This wall closes the back of a cart's drive hood, toward the load deck. The hood slides over it from the front and is screwed to it.

- Datum: x from the cart's middle, y = 0 at the load deck's edge (nothing may pass it), z from the frame's top.
- Frame: two tubes, 100 mm wide, at x = ±280, with M6 threads at x = ±260 and ±300, y = −28.
- Hood: inner side faces at x = ±598; its lid lies at z = 367. Screws come through the sides at z = 42, 182 and 322, and through the lid at x = 0 and ±430, all at y = −28.
- On the hood side it carries a 2.5 kg braking resistor (four M6, 130 × 124 apart, centre x = 130, z = 142) and a plug strip (two M4, 152 apart, centre x = −150, z = 232).
- The backs of these screws can't be reached once it is fitted.
- 40 a year.

The wall needs fixing faces on all four sides, so it is a shallow pan: 3 mm S235, laser cut, with a 48 mm flange folded forward along every edge. The flanges stiffen the large sheet. Its back lies at the load deck's edge, and nothing stands out from it.

It is 1,194 mm wide. That leaves the hood 1 mm a side to slide on; shims fill the gap at the screws. The top flange lies at z = 366.8 and carries the lid.

The bottom flange has four clearance holes over the frame's threads. The hood's screws go into clinch nuts, because nobody can hold a nut behind a fitted wall: three in the top flange and three in each side. The 3 mm sheet gives them a firm seat. For the resistor and the plug strip, clinch nuts would sit on the back and pass y = 0 by 4 mm (M6) and 2 mm (M4), and the screws' tips would reach further still. These two hang on six flush-head clinch studs instead, pressed in from the back: four M6 × 15 in 6 mm holes and two M4 × 35 in 4 mm holes, with their nuts on the hood side. The corners are left open at the bends, so the pan folds without welding.

The model, in FreeCAD:

```python
"""Bulkhead. The hood's rear wall: y = 0 is its back, z = 0 stands on the frame."""

import math
import FreeCAD as App
import Part
from FreeCAD import Vector

X, Y, Z = Vector(1, 0, 0), Vector(0, 1, 0), Vector(0, 0, 1)
SIDES = (-1, 1)
CLEAR = {3: 3.4, 4: 4.5, 5: 5.5, 6: 6.6, 8: 9, 10: 11, 12: 13.5, 16: 17.5, 20: 22}  # ISO 273, medium
CLINCH = {4: (5.4, 7.9, 2), 6: (8.7, 11, 4)}  # self-clinching nuts: hole, body, height
SKIN, SHEET = 2, 3  # covers; brackets and inner walls
FIT_GAP = 1
RAIL_H = 95
BASE_H = 30
PACKER_T = 5
RAIL_Z = BASE_H + PACKER_T
RAIL_TOP = RAIL_Z + RAIL_H
WHEEL_D = 300
AXLE_Z = RAIL_TOP + WHEEL_D / 2
BLOCK_H = 57.2
SHIM_T = 1
SIDE_X = 280
TUBE = 100
WALL = 6
PAD_T = 20
FRAME_Z = AXLE_Z + BLOCK_H + SHIM_T + PAD_T + TUBE / 2
DECK = FRAME_Z + TUBE / 2
BAY = (750, 2050)
WIDTH = 1200
HOOD_TOP = 825
BULKHEAD_FLANGE, HOOD_SCREW_Y, HOOD_SCREW_X, HOOD_SCREW_Z = 48, BAY[0] - 28, (-430, 0, 430), (500, 640, 780)
BULKHEAD_BOLTS = [(s * SIDE_X + t * 20, HOOD_SCREW_Y) for s in SIDES for t in SIDES]
SPLITTER_SCREWS = [(s * 76, 0) for s in SIDES]
COUPLER_AT = (-150, 690)
RESISTOR_AT = (130, 600)
RESISTOR_SCREWS = [(s * 65, t * 62) for s in SIDES for t in SIDES]


def holes(d, points, axis, depth=WALL + 1):
    """Holes along an axis that reach depth to either side of their points."""
    return [Part.makeCylinder(d / 2, 2 * depth, p - axis * depth, axis) for p in points]


def outline(points, radii):
    """A polygon with a radius at each corner."""
    corners = []
    for i, (p, radius) in enumerate(zip(points, radii)):
        if not radius:
            corners.append([p])
            continue
        a = (points[i - 1] - p).normalize()
        b = (points[(i + 1) % len(points)] - p).normalize()
        angle = a.getAngle(b) / 2
        reach = radius / math.tan(angle)
        middle = p + (a + b).normalize() * (radius / math.sin(angle) - radius)
        corners.append([p + a * reach, middle, p + b * reach])
    edges = []
    for corner, following in zip(corners, corners[1:] + corners[:1]):
        if len(corner) == 3:
            edges.append(Part.Arc(*corner).toShape())
        edges.append(Part.LineSegment(corner[-1], following[0]).toShape())
    return Part.Face(Part.Wire(edges))


def fold(points, t, r, normal, length):
    """Sheet of thickness t, folded to the left, left of the line through points, with inside radius r; it runs a length along the normal."""
    ways = [(b - a).normalize() for a, b in zip(points, points[1:])]
    pairs = zip([ways[0], *ways], [*ways, ways[-1]])
    left = [p + normal.cross(u + v) * (t / (1 + u.dot(v))) for p, (u, v) in zip(points, pairs)]
    bends = len(points) - 2
    near = [0] + [r + t] * bends + [0]
    far = [0] + [r] * bends + [0]
    return outline(points + left[::-1], near + far).extrude(normal * length)


half, high, flange, bend = WIDTH / 2 - SKIN - FIT_GAP, HOOD_TOP - DECK, -BULKHEAD_FLANGE, 2 * SHEET
screws = HOOD_SCREW_Y - BAY[0]

upright = fold(
    [Vector(bend - half, y, z) for y, z in [(flange, 0), (0, 0), (0, high), (flange, high)]],
    SHEET, SHEET, X, 2 * (half - bend))
across = fold(
    [Vector(x, y, bend) for x, y in [(half, flange), (half, 0), (-half, 0), (-half, flange)]],
    SHEET, SHEET, Z, high - 2 * bend)
part = upright.fuse(across).removeSplitter()

cuts = holes(CLEAR[6], [Vector(x, y - BAY[0], 0) for x, y in BULKHEAD_BOLTS], Z)
cuts += holes(CLINCH[6][0], [Vector(x, screws, high) for x in HOOD_SCREW_X], Z)
cuts += holes(CLINCH[6][0], [Vector(0, screws, z - DECK) for z in HOOD_SCREW_Z], X, WIDTH)
# for flush-head clinch studs M6 x 15, pressed in from the back
cuts += holes(6, [Vector(RESISTOR_AT[0] + x, 0, RESISTOR_AT[1] + z - DECK) for x, z in RESISTOR_SCREWS], Y)
# the same, M4 x 35
cuts += holes(4, [Vector(COUPLER_AT[0] + x, 0, COUPLER_AT[1] + z - DECK) for x, z in SPLITTER_SCREWS], Y)

result = part.cut(cuts)
Part.show(result)
```
